- Removes the last play from a pair of ball bearings in a small rotary stage. It sets how far a bearing ring enters its housing.
- Housing side: a flat step inside a recess of 53.4 mm; the bore within the step is 50 mm, with a mouth of 50.6.
- Ring side: a flange of 53 mm round a pilot of 49.97 mm.
- Nominal gap between the two faces: 0.3 mm. It varies from stage to stage with the bearings and machined depths, and must be matched within about 0.02 mm.
- Load: the bearings' steady axial preload; no sliding.
- Greased, indoors. The fitter may try several before one is right.
- 120 fitted a year.

What has to vary here is thickness alone, so the part is a plain flat ring cut from foil. Stainless 304 foil comes in close, even thicknesses, doesn't rust and survives repeated trials. A laser cuts the ring without a die, which suits a small stock of each thickness.

The outside is 53 mm, equal to the flange, and drops into the 53.4 mm recess. The bore is 50.3 mm, so it passes over the 49.97 mm pilot without binding. That leaves a band 1.35 mm wide, of which 1.2 mm bears on the housing's step beyond the chamfered mouth.

The nominal thickness is 0.3 mm, with foils 0.02 mm apart on either side. A thicker one spreads the bearings' outer rings further. The fitter picks the one that leaves no play with the inner rings clamped.

CAD program (CadQuery, mm):

```python
"""Preload shim. Picked for each stage from foils 0.02 apart: it spreads the outer rings until the bearings have no play with their inner rings clamped. The bearing ring slides off by hand for each trial."""

import cadquery as cq

RING_FLANGE = 53
RING_PILOT = 50
SHIM_T, SHIM_BORE = 0.3, RING_PILOT + 0.3

result = (
    cq.Workplane("XY")
    .circle(RING_FLANGE / 2)
    .circle(SHIM_BORE / 2)
    .extrude(SHIM_T)
)
```
